The post of a camera head ends in a rounded top, covered by a half-round hood of 2 mm aluminium sheet, 5052-H32. The hood's outer end is open and needs closing. Datum: the tilt axis, and the plane of that open end.

- The hood's inside radius is 118 mm. It begins 0.5 mm above the axis.
- The closed end must be flush with the hood's edge and look like one piece with it once painted.
- A sensor bracket lies from 2 mm inside the plane to 1 mm outside it. It reaches 16 mm above the axis, is 36 mm wide there, and is 65 mm wide at the hood's lower edge. The hood, with this part in it, is lifted off upward for adjustments.
- Inside the hood a hub of 146 mm diameter turns about the axis. Its end lies 4 mm inside the plane.
- A separate cover in front hides everything up to 30 mm above the axis.
- No load but handling.
- 60 a year.

Since hood and face have to look like one piece, they are welded, and the face takes the hood's own alloy and thickness: 5052-H32, 2 mm. It is a laser-cut half disc of 118 mm radius that drops into the hood's end. The seam then runs along the outer edge, where it can be ground flush before painting. The sheet's inner side lies 2 mm from the turning hub. Welding can bow so thin a sheet, so the seam is laid in short runs, and a straightedge shows before painting whether the face has stayed flat. Spinning hood and face in one would need a former, for 60 pieces.

The bracket crosses the very plane of this sheet, so the lower edge has a notch, 100 mm wide and 20 mm above the axis. That leaves 4 mm over the bracket and about 17.5 mm on each side of its widest part. Because the notch is open below, the hood lifts straight off without touching the sensor. At 20 mm it also stays 10 mm under the top of the front cover, so nobody sees it. Its corners are rounded to 6 mm.

The model, in CadQuery:

```python
"""Arch face. Z is up; the tilt axis runs along Y at x = 0, z = 445, and the plane of the hood's open end is y = -272, with the outside toward -Y."""

import cadquery as cq

SHEET = 2
HEAD_HALF = 120
TILT_Z = 445
ARCH_OUT = 272

plane = cq.Workplane("XZ").workplane(offset=ARCH_OUT - SHEET)

below = plane.rect(2 * HEAD_HALF, TILT_Z + 0.5, centered=(True, False)).extrude(SHEET)

# for the tilt sensor, behind the upper cover
notch = (
    plane.rect(2 * 50, TILT_Z + 20, centered=(True, False))
    .extrude(SHEET)
    .edges("|Y")
    .fillet(6)
)

result = (
    plane.moveTo(0, TILT_Z)
    .circle(HEAD_HALF - SHEET)
    .extrude(SHEET)
    .cut(below)
    .cut(notch)
)
```
